- Job: space one row of 4.5 mm balls between the outer and middle members of a drawer-type slide, and act as the end stop between them.
- The gap between the members is 2.6 mm at its narrowest and follows the row on both sides.
- The middle member travels 266 mm; the row rolls half as far.
- At full travel the strip is trapped between a lip on the outer member, 2.6 to 3.8 mm to one side of the ball line, and a lug on the middle member, 1.65 to 4.15 mm to the same side. It takes 125 N endwise. The lug's place along the member will follow your length.
- Full out, the slide carries 147 N, hanging 363 mm ahead of the outer member's front. The lip's stop face is 8 mm behind that front. Keep any one ball under about 120 N.
- Greased, indoors.
- Two per slide, 80,000 a year.

Long ball rows cut the peak load. Fourteen balls at 21 mm span 273 mm, and the front one carries about 115 N. Twelve at 25 mm would span 275 mm, but the front one would then carry about 130 N, some 10 N over the limit. With material beyond the end pockets the strip is 298 mm long.

I mould it flat in acetal, which slides well against steel. The pockets are 4.7 mm, so the 4.5 mm balls turn freely.

The strip is 8 mm wide, but the ball line is off its middle: 3.4 mm from one edge and 4.6 from the other. The wider side covers the full height of both the lip and the lug.

Endwise, nearly all of the 125 N runs through the 2.25 x 2.2 mm left on the wider side of a pocket. That is about 25 MPa, which acetal takes. Buckling is the real risk, since a free strip this long would bow at about 2 N. At 2.2 mm thick it has only about 0.2 mm a side in the gap, so the members hold it straight.

The model, in CadQuery:

```python
"""Ball retainer."""

import cadquery as cq

RETAINER_L, RETAINER_T, RETAINER_W, RETAINER_LEDGE = 298, 2.2, 8, 3.4
OUTER_BALLS, OUTER_PITCH, RETAINER_POCKET = 14, 21, 4.7


def row(length, count, pitch):
    return [length / 2 + (k - (count - 1) / 2) * pitch for k in range(count)]


result = (
    cq.Workplane("XY")
    .moveTo(RETAINER_L / 2, RETAINER_W / 2 - RETAINER_LEDGE)
    .rect(RETAINER_L, RETAINER_W)
    .extrude(RETAINER_T / 2, both=True)
    .pushPoints([(x, 0) for x in row(RETAINER_L, OUTER_BALLS, OUTER_PITCH)])
    .circle(RETAINER_POCKET / 2)
    .cutThruAll()
)
```
